- Half of the side wall of a closed steel housing. A robot's forearm has such a housing round its joint axis at each end, and one shape should serve all four halves.
- Datum: the joint axis and the housing's top plane.
- An 80 × 80 × 5 mm tube is welded to the housing, its end 90 mm from the axis, from 4 to 84 mm below the top.
- Inside, the wall holds horizontal plates, 8 to 20 mm thick, that are welded in. One has a 142 mm round opening for a gearbox.
- Room: a gripper plate turns 109 mm below the top. At the elbow, a fixed stop stands 135 mm from the axis.
- Load in a hard stop: 1.1 kN m of bending from the tube, which the inner plates take up level with its flanges.
- 240 a year.

A wall with flat sides can be bent instead of rolled, and gives the tube a flat face to meet. Each half is a 96 mm strip of 4 mm S235, laser-cut and bent four times at 5 mm inner radius. Two halves, one turned over, close into an eight-sided ring 180 mm across.

The face towards the tube lies 90 mm from the axis. Between its bends it is flat for about 87 mm, which leaves room for a weld beside the 80 mm tube. The opposite face is narrower, so the free end is slimmer.

Inside, the nearest wall is 83 mm from the axis, 12 mm outside the gearbox opening. The farthest corner is 101 mm out, clear of the stop at 135. The height leaves 13 mm to the gripper plate.

The tube's flanges push with 1,100 / 0.075 = 14.7 kN. The wall only passes that on to the plates behind it, at 37 MPa over 80 × 5 mm.

The part in CadQuery (millimetres):

```python
"""Forearm shell. The joint axis is z, and the tube lies towards +x. The origin is at half height, 48 below the housing's top."""

import cadquery as cq

FORE_LINE = [(90, 0), (90, 48), (35, 90), (-35, 90), (-90, 32), (-90, 0)]
FORE_H = 96
FORE_T = 4
FORE_R = 5


def bent(line, t, r, height):
    """A sheet that lies to the left of a line, with bends of inner radius r and both ends on y = 0."""
    outside = (
        cq.Workplane("XY")
        .polyline(line)
        .close()
        .extrude(height / 2, both=True)
        .edges("|Z and (not <Y)")
        .fillet(r + t)
    )
    # the ends reach t below y = 0, so that the offset brings them back to it
    inside = (
        cq.Workplane("XY")
        .polyline([(line[0][0], -t), *line[1:-1], (line[-1][0], -t)])
        .close()
        .offset2D(-t)
        .extrude(height / 2, both=True)
        .edges("|Z and (not <Y)")
        .fillet(r)
    )
    return outside.cut(inside)


result = bent(FORE_LINE, FORE_T, FORE_R, FORE_H)
```
